Wet seaweed clings to a conveyor belt as it turns over the head roller. Design the piece that peels it off, so that it falls into the bin below.

All distances are from the roller's axis:
- The belt's outer surface has a radius of 23 mm there. The roller is crowned: from 67 mm either side of the middle the radius falls evenly, to 22.76 mm at the belt's edges. The belt is 270 mm wide, 1 mm thick, perforated, and moves downwards past the scraper at 0.24 m/s.
- A flat upright mounting face, which looks aft, stands 22.2 mm aft, from 28 to 16 mm below the axis. It has M3 threads 22 mm below the axis, at 0, ±60 and ±120 mm across.
- The mounting can be moved 2 mm towards the belt as the scraper wears.
- Contact must be light: friction may take no more than 0.3 N m from the drive.
- It must not cut the belt or rust in sea water.

Two are needed a year.

Light, even contact over the whole width calls for a springy blade. I cut it from 1 mm acetal sheet, which slides well when wet, does not corrode and is kinder to rubber than a metal edge.

The blade is 280 mm wide, 5 mm beyond the belt on each side. Its tip stands 3.6 mm below the roller's axis and faces the oncoming belt. There the distance to the axis is 22.5 mm, so the belt deflects the blade by 0.5 mm in the middle and by 0.26 mm at the belt's edges, where the roller's crown falls away. A blade 1.1 mm shorter would meet the belt where it has already curved away from the blade: the deflection would be 0.3 mm in the middle, but only 0.06 mm at the edges, too little to be sure of contact. The taller blade needs no shift of the mounting, whose 2 mm are all left for wear.

About 12 mm of blade stands free above the mounting, but the belt pushes the blade off the mounting face, so it bends from the screws, 18.4 mm below its tip. Taken as a cantilever from there, and deflected by 0.5 mm over its whole width, it presses with about 3 × 2,800 × 23.3 × 0.5 / 18.4³ = 16 N. With friction of 0.2 that costs about 0.07 N m. The bending stress is about 6 MPa.

Five 3.4 mm holes take the M3 screws and hold the long edge straight. The outline is a plain rectangle, quick to replace when worn.

The model, in build123d:

```python
"""Scraper. A springy blade that peels the weed off the belt.
Drawn flat: x runs across, y up from 34 mm below the roller's axis, z aft from the mounting face."""

import math
from build123d import *

half = 10
sheet = 3
bend_r = 3
m3 = 3.4
slide_z = 495
belt_t = 1
roller_d = 40
lagging = 2
head_z = 549
guide_height = 13
carriage_z = slide_z + half + guide_height
tie_z = carriage_z - sheet
tie_screw = 12
scraper_t = 1
scraper_half = 140
scraper_angle = 9.3  # of the tip below the roller's axis, in the plane of the mounting face
scraper_press = 0.5  # in the middle; the roller's crown leaves 0.26 at the belt's edges
scraper_screws = (-120, -60, 0, 60, 120)


def sin(degrees):
    return math.sin(math.radians(degrees))


def holes(d, places):
    """Round holes in the sketch in hand."""
    with Locations(*places):
        Circle(d / 2, mode=Mode.SUBTRACT)


def outline(points, plane=Plane.XY, corner=0):
    with BuildSketch(plane) as s:
        Polygon(*points, align=None)
        if corner:
            fillet(s.vertices(), corner)
    return s.sketch


def rectangle(x0, x1, y0, y1):
    return [(x0, y0), (x1, y0), (x1, y1), (x0, y1)]


scraper_radius = roller_d / 2 + lagging + belt_t - scraper_press
scraper_tip = head_z - tie_z - scraper_radius * sin(scraper_angle)
points = rectangle(-scraper_half, scraper_half, sheet + bend_r, scraper_tip)
t = scraper_t
drilled = [(m3, [(x, tie_screw) for x in scraper_screws])]
corner = 0

with BuildPart() as p:
    with BuildSketch():
        add(outline(points, corner=corner))
        for d, places in drilled:
            holes(d, places)
    extrude(amount=t)

result = p.part
```
